Four overlay doors seal on this front panel of a nitrogen cabinet. Heights count from its lower edge, widths from its centreline.

- Stands between side walls 897.6 mm apart.
- Door centres are 453.2 and 1,329.2 mm up. Each pair's sponge gaskets, 10 mm wide, press along lines 427 mm out and 402 mm above and below these centres, with an estimated 40 N/m.
- Shelves 832 mm wide must pass level. A removable post later divides each opening.
- Floor and roof meet its rear 18 and 1,734 mm up.
- Door rails 30 mm high lie on its front from 0 and 876 mm up.
- Above the roof: hinge brackets (M5 at 416 and 441 each side, 1,769 up); a controller's standoffs (M3 at 196 and 384 right, 1,774 up, and at 328, 11 above and below; leads at 222); a cap (M4 at ±220, 9.8 ahead, underside 1,794.8 up).
- 300 a year.

The gaskets need one flat face without steps or seams, so I cut the whole front from a single 1.21 mm sheet of 304 by laser, with both openings in it. The only bend is an 18 mm flange at the top, well away from the gaskets, which carries the cap.

Two things fix the openings' width. A shelf of 832 mm has to pass, and the gaskets' inner edges lie 422 mm from the centreline, 844 mm apart. At 838 mm the shelf has 3 mm on each side, and so has the gasket before the edge. The height of 770 mm puts the edge 12 mm inside the gasket. Corners have a radius of 8 mm.

The sheet continues above the roof, so hinge brackets, controller and cap all mount outside the chamber and their holes cannot leak gas. An M5 thread would get only 1.5 turns in 1.21 mm, so the holes take pressed-in nuts and standoffs: 6.4 mm for M5, 5.4 mm for M4 and 4.2 mm for M3. A 42 x 26 mm opening lets the controller's leads through.

The model, in OpenSCAD:

```openscad
// Front frame. Flat behind the doors; its top flange carries the cap.
// The origin lies on the centreline, at mid-height of the panel's rear face; y points up and z to the front.
// BASE, TOP, DOOR_ZS and DISPLAY_Z are heights above the ground, which is 94 below the panel's lower edge.

$fn = 96;

W = 900;
H = 1890;
T = 1.21;
LONG_R = 2.4;  // inside radius of the flange's bend
BASE = 94;
CAP_H = 44;
FLANGE = 18;
RAIL = 30;
TOP = H - CAP_H;
INNER = W / 2 - T;
FRAME_Y = RAIL + T;  // the chamber's front face
PANEL_H = H - T - BASE;
PANEL_Z = (H - T + BASE) / 2;
OPENING_W = 838;
OPENING_H = 770;  // a shelf passes level
CAP_SCREWS = [for (x = [-220, 220]) [x, FRAME_Y - 11]];
CLINCH_3 = 4.2;  // hole diameters
CLINCH_4 = 5.4;
CLINCH_5 = 6.4;
DOOR_H = 834;
BUSH_FLANGE = 3;  // a door stands on nylon shims and has 2.8 of play above it
SHIM_T = 1.6;
SHIMS = 2;
DOOR_GAP = SHIMS * SHIM_T + BUSH_FLANGE;
RAIL_ZS = [BASE, (BASE + TOP) / 2];
DOOR_ZS = [for (z = RAIL_ZS) z + RAIL + DOOR_GAP + DOOR_H / 2];
PIVOT_X = 441;
HINGE_BOLTS = 25;
HINGE_BOLT_Z = 17;
HINGE_X = PIVOT_X - HINGE_BOLTS / 2;
PANEL_X = 320;
DISPLAY_Z = H - CAP_H / 2;
LAMP_X = 8;
BOARD_ENDS = [-130, 70];
BOARD_HOLES = [[BOARD_ENDS[0] + 6, 0], [LAMP_X, -11], [LAMP_X, 11], [BOARD_ENDS[1] - 6, 0]];
LOOM_W = 42;
LOOM_H = 26;
GROMMET_X = PANEL_X + BOARD_HOLES[0][0] + 5 + LOOM_W / 2;
eps = 0.1;

function arc(c, r, from, to, steps = 24) =
    [for (i = [0 : steps])
        let (a = from + (to - from) * i / steps)
        c + r * [cos(a), sin(a)]];

module rounded_rectangle(w, h, r) {
    offset(r = r) square([w - 2 * r, h - 2 * r], center = true);
}

// The section of the bent sheet: the panel, then the flange at its top.
module folded() {
    end = PANEL_H / 2;
    bend = [end - T - LONG_R, T + LONG_R];
    polygon(concat(
        [[-end, T], [-end, 0]],
        arc(bend, LONG_R + T, -90, 0),
        [[end, FLANGE], [end - T, FLANGE]],
        arc(bend, LONG_R, 0, -90)
    ));
}

module panel_holes() {
    for (z = DOOR_ZS)
        translate([0, z]) rounded_rectangle(OPENING_W, OPENING_H, 8);
    for (x = [-HINGE_X, HINGE_X], dx = [-HINGE_BOLTS / 2, HINGE_BOLTS / 2])
        translate([x + dx, TOP + HINGE_BOLT_Z]) circle(d = CLINCH_5);
    translate([PANEL_X, DISPLAY_Z])
        for (hole = BOARD_HOLES)
            translate(hole) circle(d = CLINCH_3);
    translate([GROMMET_X, DISPLAY_Z]) rounded_rectangle(LOOM_W, LOOM_H, 6);
}

difference() {
    rotate([90, 0, 90])
        linear_extrude(height = 2 * INNER, center = true) folded();
    translate([0, -PANEL_Z, -eps])
        linear_extrude(height = T + 2 * eps) panel_holes();
    for (screw = CAP_SCREWS)
        translate([screw[0], PANEL_H / 2 + eps, FRAME_Y - screw[1]])
            rotate([90, 0, 0]) cylinder(d = CLINCH_4, h = T + 2 * eps);
}
```
